Design the post that holds a 0.4 kg charging head under the end of an overhead rail, outdoors. The rail is a 25 mm T-slot profile. One M5 screw comes down out of its lower slot, reaching 13 mm into the post, and a locating plate on the rail has two 5.9 mm wide tabs that must enter grooves in opposite sides of the post. The head's centre lies 92.5 mm below the rail. Its bracket stands against the side that faces along the rail and has two M3 threads in blind holes 8.5 mm deep, 25 mm above and below that centre; the bracket ends 142.5 mm below the rail. The head's cable needs an M4 clip near the bottom of a neighbouring side. Someone may push the head with 50 N. Ten posts a year.

Grooves for the tabs, a core for the M5 screw and a slot for the cable clip all come with 25 mm T-slot profile, so the post is a sawn length of it in 6063. The upper end's core is tapped M5, 18 mm deep, which takes the 13 mm of screw with room to spare.

Two 3.4 mm holes cross the profile 67.5 and 117.5 mm from the top. The M3 heads pass through the 6.2 mm slot on the far side and bear on its floor, so a screw clamps 17.5 mm of profile and a 25 mm screw reaches 7.5 mm into the bracket.

At 150 mm the post backs the bracket's whole height and leaves slot for the clip below the lower screw. A 50 N push at the head's centre makes 4.6 N m. Over the half width of 12.5 mm that pulls the M5 screw with 370 N, which is little for it.

The part in build123d (millimetres):

```python
"""Dock hanger, drawn upside down: z = 0 is its upper end, against the rail, and z runs down the post."""

from collections import namedtuple
from build123d import *

UP = (0, 0, 1)
DOWN = (0, 0, -1)
RIGHT = (1, 0, 0)
LEFT = (-1, 0, 0)
SIDES = (-1, 1)
CLEAR = {2.5: 2.7, 3: 3.4, 4: 4.5, 5: 5.5}
Profile = namedtuple("Profile", "size slot lip room straight deep core corner")
P25 = Profile(25, 6.2, 1.6, 13, 4.6, 7.5, 4.2, 1.5)
P15 = Profile(15, 3.4, 1.1, 5.7, 3.6, 4.7, 2.5, 1)
CORE_TAP = {5: 18, 3: 13}  # thread depth in the core
DOCK_L = 150
HEAD_Z = -92.5
DOCK_BOLTS = [(0, side * 25) for side in SIDES]


def facing(origin, way, along=None):
    """A location whose z points along way."""
    return Location(Plane(origin, x_dir=along or (RIGHT if abs(way[0]) < 0.5 else UP), z_dir=way))


def rounded_outline(points):
    """A sketch through corners given as x, y, radius."""
    with BuildSketch() as outline:
        Polygon(*[(x, y) for x, y, _ in points], align=None)
        for x, y, radius in points:
            if radius:
                fillet(outline.vertices().sort_by_distance((x, y, 0))[0], radius)
    return outline.sketch


def profile_corners(p):
    """The outline of a T-slot profile: x, y, radius."""
    h, floor = p.size / 2, p.room / 2 - (p.deep - p.straight)
    flank = [(h, p.slot / 2), (h - p.lip, p.slot / 2), (h - p.lip, p.room / 2), (h - p.straight, p.room / 2), (h - p.deep, floor)]
    side = [(x, -y, 0) for x, y in flank] + [(x, y, 0) for x, y in flank[::-1]] + [(h, h, p.corner)]
    return [(c * x - s * y, s * x + c * y, radius) for c, s in ((1, 0), (0, 1), (-1, 0), (0, -1)) for x, y, radius in side]


def profile_section(p):
    outline = rounded_outline(profile_corners(p))
    with BuildSketch() as section:
        add(outline)
        Circle(p.core / 2, mode=Mode.SUBTRACT)
    return section.sketch


Bar = namedtuple("Bar", "profile length holes taps")
DOCK_HANGER = Bar(P25, DOCK_L, [(-HEAD_Z - z, LEFT, 3, 0) for _, z in DOCK_BOLTS], [DOWN])
bar = DOCK_HANGER

p = bar.profile
thread = 3 if p is P15 else 5
with BuildPart() as part:
    extrude(profile_section(p), amount=bar.length, dir=UP)
    for z, side, screw, well in bar.holes:
        with Locations(facing(Vector(side) * p.size / 2 + Vector(0, 0, z), side)):
            Hole(CLEAR[screw] / 2, p.size)
            if well:
                Hole(well / 2, p.deep)
    for end in bar.taps:
        with Locations(facing((0, 0, bar.length * (end == UP)), end)):
            Hole(thread / 2, CORE_TAP[thread])

result = part.part
```
